Two hydraulic cylinders raise a truck's fork carriage together. One cross shaft joins their rods and carries the chain sheaves over which the carriage hangs.

All positions are from the shaft's middle, the same on both sides:

- Rod eye: centred at 168 mm, 38 mm wide, 35 mm bore, with a set screw onto the shaft.
- Chain sheave: centred at 112 mm, on a composite bush of 35 mm bore and 30 mm length. Two chain runs pull 18.7 kN down.
- A hose sheave turns at 77 mm, and a fixed sleeve fills the middle.
- The eyes must not slide off the ends. The mast allows 198 mm each way.
- The shaft is pushed in from one side through all of these.
- The bushes run without grease, at every lift.
- 120 a year.

Each sheave pulls 56 mm inside its rod eye, so the shaft sees 18,700 × 56 = 1.05 kN m between the sheaves. At 34.925 mm diameter the section modulus is 4,180 mm³ and the stress 250 MPa. A 30 mm shaft would reach 395 MPa. Tempered 42CrMo4 carries the 250 MPa with room for repeated lifts.

Everything threads on from one side, so the shaft has one diameter all along and no shoulders. That lets me buy tempered, ground bar and only face and groove its ends. Hard chrome, 15 µm, then gives the dry bushes a hard, smooth track at 18 MPa.

The grooves are 33 mm in diameter and 1.6 mm wide, and begin 187.2 mm from the middle, 0.2 mm outside the eyes, for standard circlips. The shaft is 385.6 mm long, so it ends 5 mm inside the limit on each side. The 1 mm end chamfers help it through the bores.

CAD program (build123d, mm):

```python
"""Crosshead."""

import math
from functools import cache
from build123d import *

FREE_X = 168
CROSSHEAD_GRIP = FREE_X + 19.2
CROSSHEAD_D = 34.925


def outline(plane, points):
    """A closed outline through (u, v), or (u, v, r) where the corner is rounded."""
    spots, turns = [Vector(p[:2]) for p in points], []
    for k, (point, spot) in enumerate(zip(points, spots)):
        back, forth = (spots[k - 1] - spot).normalized(), (spots[(k + 1) % len(spots)] - spot).normalized()
        radius, half = point[2] if len(point) > 2 else 0, math.radians(back.get_angle(forth)) / 2
        reach = radius / math.tan(half)
        turns.append((spot + back * reach, spot + (back + forth).normalized() * (radius / math.sin(half) - radius), spot + forth * reach) if radius else (spot,))
    with BuildSketch(plane) as sketch:
        with BuildLine():
            for before, turn in zip(turns[-1:] + turns, turns):
                if (turn[0] - before[-1]).length > 1e-6:
                    Line(before[-1], turn[0])
                if len(turn) == 3:
                    ThreePointArc(*turn)
        make_face()
    return sketch.sketch


def section(points):
    """The half section (r, z) of a turned part."""
    return outline(Plane.XZ, points)


def grooved(radius, z, groove, width):
    """A circlip groove to DIN 471, from z upward."""
    return [(radius, z), (groove / 2, z), (groove / 2, z + width), (radius, z + width)]


@cache
def make_crosshead():  # joins the two free-lift rods and carries their sheaves
    r, end = CROSSHEAD_D / 2, CROSSHEAD_GRIP + 5.6
    half = [*grooved(r, CROSSHEAD_GRIP, 33, 1.6), (r, end - 1), (r - 1, end), (0, end)]
    with BuildPart() as shaft:
        revolve(section([(u, -z) for u, z in reversed(half)] + half))
    return shaft.part


result = make_crosshead()
```
